A toy ant pulls itself along on two driven legs, one on each side. This is the leg: a crank moves it at its middle, a swinging link guides its top, and its lower end carries a rubber foot.

Datum: crank pin axis, mm.
- Crank pin: steel, 2 across. The leg turns on it between a 4.4 boss and a 5 collar, 3.1 apart.
- Top joint: a 5 barrel, 51 from the pin. The barrel is 6 long and is shared with a link 2.5 thick, under 9.5 heads.
- Foot: a disc 10 across, stuck to the outer face, centred 38.8 from the pin on a line bent 30° from the straight continuation of the top arm. Its rim must reach the floor at least 1 before the leg does.
- 90 turns a minute, dry. 0.6 N at the foot, 6 N at the pin, square to the crank, if the foot jams.
- 40,000 a year, usable on either side.

The 3.1 gap and the shared barrel suit 2.5 mm plywood: 0.6 of play at the pin, and 5 of wood on a 6 barrel. Laser-cut and flat on both faces, one piece turns over to serve either side.

The leg is two round-ended bars, 12 wide, meeting at the pin with the 30° bend. A jammed foot puts about 130 N mm on the section at the pin, roughly 2 MPa, so strength in its own plane isn't the limit. The width gives wood round the holes and some resistance to sideways knocks. At the top it swells to 14, which leaves 4.4 round the 5.2 hole. The pin runs in a 2.2 hole.

The lower bar's end centre is at 36.5, so the wood ends 42.5 from the pin. The foot's rim reaches 43.8, and the rubber lands first by 1.3.

The part in FreeCAD (millimetres):

```python
"""Leg. The origin is the crank pin; the top joint lies on +x."""

import math

import FreeCAD as App
import Part
from FreeCAD import Vector

PLY = 2.5  # basswood model plywood
ROD_D = 2
RUNNING_PLAY = 0.2  # on the diameter of a pin that turns in plywood
RUNNING_HOLE = ROD_D + RUNNING_PLAY
LEG_UPPER = 51
LEG_LOWER = 36.5
LEG_BEND = 30
LINK_W = 12
KNOB_D = 14
POST_D = 5


def polar(radius, angle):
    return Vector(radius * math.cos(math.radians(angle)), radius * math.sin(math.radians(angle)))


pin, top = Vector(0, 0, 0), Vector(LEG_UPPER, 0, 0)
foot = polar(LEG_LOWER, 180 + LEG_BEND)
r = LINK_W / 2

# Where the upper bar runs into the knob
neck_x = LEG_UPPER - math.sqrt((KNOB_D / 2) ** 2 - r**2)
neck_upper, neck_lower = Vector(neck_x, r, 0), Vector(neck_x, -r, 0)

# Outer side of the bend is round, inner side is a sharp corner
bend_start = pin + polar(r, 90)
bend_mid = pin + polar(r, 90 + LEG_BEND / 2)
bend_end = pin + polar(r, 90 + LEG_BEND)
corner = pin + polar(r / math.cos(math.radians(LEG_BEND / 2)), 270 + LEG_BEND / 2)

foot_start = foot + polar(r, 90 + LEG_BEND)
foot_tip = foot + polar(r, 180 + LEG_BEND)
foot_end = foot + polar(r, 270 + LEG_BEND)

outline = Part.Wire([
    Part.LineSegment(neck_upper, bend_start).toShape(),
    Part.Arc(bend_start, bend_mid, bend_end).toShape(),
    Part.LineSegment(bend_end, foot_start).toShape(),
    Part.Arc(foot_start, foot_tip, foot_end).toShape(),
    Part.LineSegment(foot_end, corner).toShape(),
    Part.LineSegment(corner, neck_lower).toShape(),
    Part.Arc(neck_lower, top + Vector(KNOB_D / 2, 0, 0), neck_upper).toShape(),
])

leg = Part.Face(outline).extrude(Vector(0, 0, PLY))
leg = leg.cut(Part.makeCylinder((POST_D + RUNNING_PLAY) / 2, PLY, top))
leg = leg.cut(Part.makeCylinder(RUNNING_HOLE / 2, PLY, pin))

result = leg.translated(Vector(0, 0, -PLY / 2))
Part.show(result)
```
